Ten cables and hoses come up out of a steel beam and run along its top to an energy chain. They need a cover that a fitter may step on.

Take x from the beam's root end along the cables' centreline, and heights from the beam's top face. The cables leave a slot 108 mm wide, from x = 246 to 506 mm. The chain's foot begins at x = 856. The bundle is 91 mm wide and reaches 48 mm high.

On one side the lip of a sheet cover ends 64 mm from the centreline. A moving shelf passes 145 mm above the beam, starting 90 mm to the other side.

Load: a foot, 1,000 N on a 100 mm length. The beam is a painted weldment and the air is full of wood dust. The cover stays on for good; cables are pulled through from its ends. Yearly need: 150.

A steel channel laid open side down is already the right shape, so I saw a length of 120 x 70 x 3 mm channel and weld it to the beam. S235 welds and paints with the rest, and the saw cut is the only operation.

Inside it is 114 mm wide and 67 mm high. That spans the 108 mm slot and leaves room over the 48 mm bundle for pulling in another cable. Outside, it stays 4 mm clear of the cover's lip and well under the passing shelf.

It is 836 mm long, from the beam's root end to 20 mm before the chain's foot. Both ends stay open for the cables.

Under a foot the 3 mm top bends across its 114 mm span. Even with no help from the sides, that is 1,000 x 114 / 4 = 28,500 N mm on a modulus of 150 mm³: 190 N/mm², below the yield of 235.

The part in OpenSCAD (millimetres):

```openscad
// Cable duct. Its length runs along z from the beam's root end, and y points down: the duct's top lies at y = 0, the beam's top face at y = 70.

$fn = 96;

root_x = -2436;
duct_w = 120;
duct_h = 70;
duct_t = 3;
duct_x1 = -1600;
eps = 0.01;


// A channel with its back on the x axis, open toward y.
module channel(w, h, t, length) {
    linear_extrude(height = length)
        difference() {
            translate([-w / 2, 0])
                square([w, h]);
            translate([t - w / 2, t])
                square([w - 2 * t, h - t + eps]);
        }
}


module cable_duct() {
    channel(duct_w, duct_h, duct_t, duct_x1 - root_x);
}


cable_duct();
```
